- Guides the weight-bearing cord of a robot's leg round the knee, with the cord's centre 9 mm from the knee axis.
- Cord: 1 mm polyethylene, in the leg's middle plane. It goes slack in every stride and must find its groove again.
- Turns freely on a fixed 3 mm steel pin.
- Side faces of the neighbouring link: 2.2 mm from the middle plane on the trunk's side, 3.4 mm on the outer side.
- Nearest solid part otherwise: 12.1 mm from the axis, with the leg at its straightest.
- Load: 165 N in the cord, turned through about 100 degrees, so 255 N on the pin.
- Four needed a year.

The gap is lopsided, so the pulley is too. It reaches 1.9 mm to one side of the cord and 3.1 mm to the other, with 0.3 mm clearance at each face. That makes it 5 mm wide, exactly the length of a stock flanged bush for a 3 mm pin. The bush's flange is sunk 0.75 mm to lie flush. Pressure in it is 255 / (3 × 5) = 17 MPa, which a plain ABS bore shouldn't be asked to run at.

The groove's floor is at 8.5 mm radius, half a cord under the required 9. The rim is at 12 mm, about the most that fits, so flanges 3.5 mm deep catch the cord when it comes back from slack, and the groove widens from 1 to 2 mm toward the rim.

It is printed solid in fine layers with its axis upright, which keeps the groove round, and the bush's seat is reamed. The flange above the groove then juts out 3.5 mm at only 8 degrees from level and would sag, so the groove is printed full of soluble support, which is washed out afterwards.

CAD program (FreeCAD, mm):

```python
"""Knee pulley."""

import FreeCAD as App
import Part
from FreeCAD import Vector

BUSH_D = 4.5
BUSH_FLANGE_D = 7.5
BUSH_FLANGE = 0.75
LEAD_IN = 0.3
CORD_D = 1
KNEE_PULLEY_D, KNEE_PULLEY_Z, KNEE_CORD_R = 24, (-1.9, 3.1), 9
DOWN = Vector(0, 0, -1)


def sink(shape, at, along, d, depth):
    """A 90 degree countersink or lead-in, d across at its mouth."""
    return shape.cut(Part.makeCone(d / 2, d / 2 - depth, depth, at, along))


def bore(shape, at, along, d, depth, lead=0):
    shape = shape.cut(Part.makeCylinder(d / 2, depth, at, along))
    if lead:
        shape = sink(shape, at, along, d + 2 * lead, lead)
    return shape


def groove(r, z, rim, half):
    """Section of a cord groove from its lower to its upper edge; r is the radius of the cord's middle."""
    root = r - CORD_D / 2
    return [(rim, z - half), (root, z - CORD_D / 2), (root, z + CORD_D / 2), (rim, z + half)]


r, (low, top) = KNEE_PULLEY_D / 2, KNEE_PULLEY_Z
section = [(0, low), (r, low), *groove(KNEE_CORD_R, 0, r, CORD_D), (r, top), (0, top), (0, low)]
profile = Part.Face(Part.makePolygon([Vector(x, 0, z) for x, z in section]))
pulley = profile.revolve(Vector(0, 0, 0), Vector(0, 0, 1), 360)
pulley = bore(pulley, Vector(0, 0, top), DOWN, BUSH_FLANGE_D + 0.4, BUSH_FLANGE)  # its bush lies flush
pulley = bore(pulley, Vector(0, 0, top - BUSH_FLANGE), DOWN, BUSH_D, top - low, LEAD_IN)

result = pulley.removeSplitter()
Part.show(result)
```
